Bottom plate of a folding six-rotor aircraft, which also distributes battery power. Positions are x, y in mm from the centre line, head toward +y.

- Six arm bushes with 4.68 knurled seats: (±37.5, 51), (±40, −4), (±30.5, −42).
- Eight M2.5 broaching nuts, shank 1.53 long, for 4.25 holes: (±37.5, 32.5), (±39, 14.5), (±34.5, −23.9), (±23.5, −80). Arms slide over the first six and must not touch steel.
- Legs: 2.5 screws at (±27.5, 18.5), (±27, −69); 3 mm pegs at (±24.2, 22.2), (±27, −64).
- Flight controller: M3 on a 30.5 square about (0, −10).
- A driver passes upward at (±20.5, 62), (±31.5, 26), (0, −86).
- Underneath: a 35 wide pack with two 20 mm straps, on four glued rubber pads, 4.5 × 20 and 2 thick, at (±16, −10), (±16, −53.5), which keep it off the heads of the flight controller's screws; an XT60 board socket, pins 7.2 apart at y = 35.
- Leads of six 10 A controllers and two small loads.
- Carries 0.5 kg. 1,500 a year.

One plate has to carry load and current, so it is a circuit board: FR4, etched, drilled and routed. At 1.6 mm it is 0.07 mm thicker than the nut shanks are long, which keeps the arms off the steel only if the thickness is held: the usual ±10% allows 1.44 mm, and the shanks would then stand 0.09 mm proud. Order 1.6 ± 0.07 mm over the mask at the nuts, and measure the boards there before the nuts are pressed in.

The nuts get 4.25 mm holes and the bushes 4.6 mm ones, so both knurls bite. Legs use a 2.7 mm screw hole and a 3.2 mm peg hole. Two 3.5 mm holes pass a driver at (±31.5, 26); the open nose and the gap between two tail prongs give access to the other three screws.

Strap slots are 21 × 3 mm and lie just outside the pack. The front pair is centred on y = −10, so that strap passes between the flight controller's screws. A 24 × 42 mm window lightens the middle.

Controller leads solder into six pairs of 1.4 mm holes, and the small loads into two pairs of 0.9 mm holes. The two head pairs lie beside the socket, the others beside the pack.

The model, in CadQuery:

```python
"""Lower deck. The power distribution board."""

import math
import cadquery as cq

LOWER_T = 1.6  # over the mask where there is no copper: under nuts, bushes and arms
M3_FREE = 3.2
NUT_HOLE = 4.25  # takes the 4.68 knurl of a KF2-M2.5 broaching nut
DRIVER_HOLE = 3.5  # passes a driver up to a post's screw, whose head lies between this deck and the upper one
ROUND = "round"
LOCK_R = 18.5  # pivot to lock screw


def polar(r, angle, about=(0, 0)):
    return about[0] + r * math.cos(math.radians(angle)), about[1] + r * math.sin(math.radians(angle))


END_LOCK, MID_LOCK = 142.5, 94  # angle of the lock screw when the arm is open
HEAD_PIVOT, HEAD_ANGLE = (-37.5, 51), 127.5
MID_PIVOT, MID_ANGLE = (-40, -4), 181
TAIL_PIVOT, TAIL_ANGLE = (-30.5, -42), 245
HEAD_POSTS = [(-20.5, 62), (-31.5, 26)]
TAIL_SCREW = (-23.5, -80)
BUSH_HOLE = 4.6
HEAD_LEG, TAIL_LEG = (-27.5, 18.5), (-27, -69)
LOWER_NOSE = [(-14, 53, 5), (-26, 56.5, 3), (-27, 64.5, 1.5)]  # open under the front posts' screws
DECK_SIDE = [(-35, 67.5, 12), (-38.6, 77.8, 0.9, ROUND), (-41.7, 71.5, 14), (-38.5, 61, 9), (-44, 52, 12), (-43, 33, 8), (-39, 25.5, 2),
             (-44, 19, 8), (-47, -10, 22), (-39.6, -22.5, 18), (-34.8, -42, 60), (-33.8, -72, 36)]
LOWER_TAIL = [(-27, -83.7, 13), (-19.8, -86.3, 0.8, ROUND), (-19, -74, 6), (-13.5, -67, 6), (-13.5, -30.5, 3)]  # open between two prongs
FC_PITCH = 30.5  # flight controller: M3 on a 30.5 square
FC_Y = -10  # the front strap passes between its screws
LOWER_WINDOW = (2.5, 24, 42, 3)
STRAP_SLOTS = [(-21.5, FC_Y), (-20, -53.5)]  # 20 mm battery straps
PACK_FREE = 19
SOCKET_Y = 35  # of its pins
XT60_PITCH = 7.2
XT60_HOLE = 2.7
XT60_TAB_X, XT60_TAB_Y = 6.75, 6
ESC_PADS, ESC_PITCH, ESC_HOLE = [((-21.5, 47.5), 270), ((-31.5, -14.5), 90), ((-26.3, -14.5), 90)], 4.8, 1.4  # head, middle, tail
AUX_PADS, AUX_PITCH, AUX_HOLE = [((-PACK_FREE - 2, -38), 90)], 3.6, 0.9  # 5 V regulator and video transmitter
LEG_SCREW_HOLE = 2.7
PEG_X = -5
LEFT_LEGS = [(HEAD_LEG, 228), (TAIL_LEG, 270)]  # screw and heading


def both_sides(points):
    """Places on the left, and their twins on the right."""
    return [(side * x, y) for x, y in points for side in (1, -1)]


def both_ways(places):
    """Places with a heading on the left, and their twins on the right."""
    return [twin for (x, y), angle in places for twin in (((x, y), angle), ((-x, y), 180 - angle))]


def mirrored(nodes):
    return [(-x, *rest) for x, *rest in reversed(nodes)]


def outline(nodes):
    """A closed wire of straight lines and tangent arcs through a list of corners and circles."""
    centres = [cq.Vector(*n[:2]) for n in nodes]
    radii = [n[2] if ROUND in n else 0 for n in nodes]
    runs = []  # the straight from each node to the next: start, end, direction
    for a, b, ra, rb in zip(centres, centres[1:] + centres[:1], radii, radii[1:] + radii[:1]):
        lean = math.asin((ra - rb) / (b - a).Length)
        direct = (b - a).normalized()
        way = direct * math.cos(lean) + cq.Vector(-direct.y, direct.x) * math.sin(lean)
        out = cq.Vector(way.y, -way.x)
        runs.append((a + out * ra, b + out * rb, way))
    bends = []  # the arc at each node: start, end
    for node, (_, arrive, way_in), (leave, _, way_out) in zip(nodes, runs[-1:] + runs, runs):
        back = 0 if ROUND in node else node[2] * math.tan(way_in.getAngle(way_out) / 2)
        bends.append((arrive - way_in * back, leave + way_out * back))
    first = bends[0][1]
    wire = cq.Workplane("XY").moveTo(first.x, first.y)
    for start, end in bends[1:] + bends[:1]:
        wire = wire.lineTo(start.x, start.y).tangentArcPoint(end, relative=False)
    return wire.close()


def solder_pairs(pads, pitch):
    return [polar(way * pitch / 2, angle, at) for at, angle in both_ways(pads) for way in (1, -1)]


PIVOTS = both_sides([HEAD_PIVOT, MID_PIVOT, TAIL_PIVOT])
LOCKS = both_sides([polar(LOCK_R, HEAD_ANGLE + END_LOCK, HEAD_PIVOT), polar(LOCK_R, MID_ANGLE - MID_LOCK, MID_PIVOT),
                    polar(LOCK_R, TAIL_ANGLE - END_LOCK, TAIL_PIVOT)])
TAIL_SCREWS = both_sides([TAIL_SCREW])
NUTS = LOCKS + TAIL_SCREWS
LEGS = both_ways(LEFT_LEGS)
FC_HOLES = both_sides([(-FC_PITCH / 2, FC_Y + way * FC_PITCH / 2) for way in (1, -1)])


def middle_window(y, width, length, corner):
    return (
        cq.Workplane("XY")
        .box(width, length, LOWER_T, centered=(True, True, False))
        .edges("|Z")
        .fillet(corner)
        .translate((0, y, 0))
    )


left = LOWER_NOSE + DECK_SIDE + LOWER_TAIL
pegs = [polar(PEG_X, angle, at) for at, angle in LEGS]
holes = [
    (NUT_HOLE, NUTS),
    (BUSH_HOLE, PIVOTS),
    (M3_FREE, FC_HOLES + pegs),
    (LEG_SCREW_HOLE, [at for at, _ in LEGS]),
    (DRIVER_HOLE, both_sides(HEAD_POSTS[1:])),
    (ESC_HOLE, solder_pairs(ESC_PADS, ESC_PITCH)),
    (AUX_HOLE, solder_pairs(AUX_PADS, AUX_PITCH)),
    (XT60_HOLE, both_sides([(-XT60_PITCH / 2, SOCKET_Y)])),
]

plate = (
    outline(left + mirrored(left))
    .extrude(LOWER_T)
    .cut(middle_window(*LOWER_WINDOW))
    .pushPoints(both_sides(STRAP_SLOTS))
    .slot2D(21, 3, 90)
    .cutBlind(LOWER_T)
    .pushPoints(both_sides([(-XT60_TAB_X, SOCKET_Y + XT60_TAB_Y)]))
    .slot2D(1.7, 0.6, 90)
    .cutBlind(LOWER_T)
)
for diameter, places in holes:
    plate = plate.pushPoints(places).circle(diameter / 2).cutBlind(LOWER_T)

result = plate
```
